A lift motor's shaft is pulled upward by its propeller with up to 590 N. This piece keeps it in its bearings, turning with the shaft.

Datum is the lower face of the lower ball bearing, on the shaft's axis. The bearing's inner ring is 20 mm in bore and 27 mm outside; beyond that come the seal and the fixed outer ring, which must not be touched. The shaft ends 0.5 mm above the datum, inside the ring, and has an M8 thread with 15 mm of full depth. An M8 socket head screw, head 13 mm across, is tightened to about 12 kN. That preload must reach the inner ring squarely and stay there.

Below the bearing there is ample room. The place is damp and sees fertiliser dust. We build 800 motors a year.

The piece is a thick washer: the screw pushes near its bore, the bearing pushes back near its rim. Between the middle of the head's contact and that of the ring lie about 5.5 mm of radius. I make it 7 mm thick. The couple, 12 kN x 5.5 mm / 2π = 10.5 N m per radian, twists it as a ring and gives about 250 MPa at the outer edge of the bore's chamfer. Annealed 303 yields at about 240 MPa and would take a set there, so the bar must be cold-drawn, with a proof stress of at least 350 MPa. The washer then dishes by only about 0.01 mm, and elastically, so the preload stays.

The outside is 25 mm. It covers the ring from 20 to 25 mm and stays 1 mm inside the ring's edge, clear of the seal. The 12 kN then presses on 177 mm², or 68 MPa. The bore is 8.5 mm. The fillet under the screw's head may reach 9.2 mm across, and the screw can sit 0.25 mm off centre in the bore. A sharp edge would then lie up to 0.6 mm inside the fillet's reach, and the head would not seat squarely. So the bore has a 0.7 mm chamfer, to 9.9 mm across, which clears the fillet by 0.1 mm even off centre. Both ends have it, so the washer fits either way up.

Because the shaft ends 0.5 mm short, the flat face clamps the ring and never the shaft. An M8 x 20 screw still has 12.5 mm of thread.

It is turned from cold-drawn 303 stainless bar, with both ends faced, and passivated against the damp.

CAD program (FreeCAD, mm):

```python
"""Shaft retainer. The datum, the lower bearing's lower face, lies at z = MOUNT_TOP; z points up."""

import FreeCAD as App
import Part
from FreeCAD import Vector

MOUNT_TOP = 48
BEARING = (20, 27, 42, 12)  # 6004: bore, inner ring, outside, width
RETAINER_T = 7
BORE_CHAMFER = 0.7  # clears the fillet under the screw's head, even with the screw off centre

JOURNAL_R = BEARING[0] / 2

base = Vector(0, 0, MOUNT_TOP - RETAINER_T)
retainer = Part.makeCylinder(JOURNAL_R + 2.5, RETAINER_T, base)
retainer = retainer.cut(Part.makeCylinder(4.25, RETAINER_T, base))

bore_edges = [e for e in retainer.Edges if isinstance(e.Curve, Part.Circle) and e.Curve.Radius < JOURNAL_R]
retainer = retainer.makeChamfer(BORE_CHAMFER, bore_edges)

result = retainer
Part.show(result)
```
